In a plasma reactor cabinet, the tall front and rear panels need a tie near their upper edges. Their inner faces are 924 mm apart. Each panel is 3 mm thick and has a 4.5 mm hole for an M4 × 10 screw, and the two holes lie on one line, 14.5 mm above the roof of a vacuum chamber that reaches 80 °C. The open door, which hangs on the front panel, pulls that panel's upper edge outward with about 120 N. Light cables will be tied along the part. The cabinet's lid lies 42 mm above the line of the holes. We need 80 a year.

The part must hold two panels 924 mm apart, take 120 N of pull and carry a few cables without touching the hot roof. A plain round bar of 6061 does it: sawn to 924 mm, then drilled and tapped M4 in both ends.

The screws reach 7 mm past the panel, so the threads are 10 mm deep, with the tap drill going 3 mm further. At 120 N an M4 thread sees about 14 MPa.

Stiffness matters more than strength. With 12 mm diameter the bar sags about 0.4 mm under its own weight and stays 8 mm clear of the roof. The diameter also leaves 4 mm of metal round each thread. Nothing else is cut into the bar, so it can go in either way round.

The model, in OpenSCAD:

```openscad
// Tie bar.

$fn = 96;

FRONT = 930;  // outer face of the front panel
SKIN = 3;
TIE_D = 12;
TIE_L = FRONT - 2 * SKIN;
TIE_THREAD = 10;
TIE_DRILLED = 14;
eps = 0.01;

// A round along z.
module rod(d, start, end) {
    translate([0, 0, start])
        cylinder(d = d, h = end - start);
}

// A threaded hole that goes up from z = 0.
module end_hole() {
    rod(4, -eps, TIE_THREAD);  // M4
    rod(3.3, -eps, TIE_DRILLED - 1);
}

module tie_bar() {
    difference() {
        rod(TIE_D, 0, TIE_L);
        end_hole();
        translate([0, 0, TIE_L])
            rotate([180, 0, 0])
                end_hole();
    }
}

tie_bar();
```
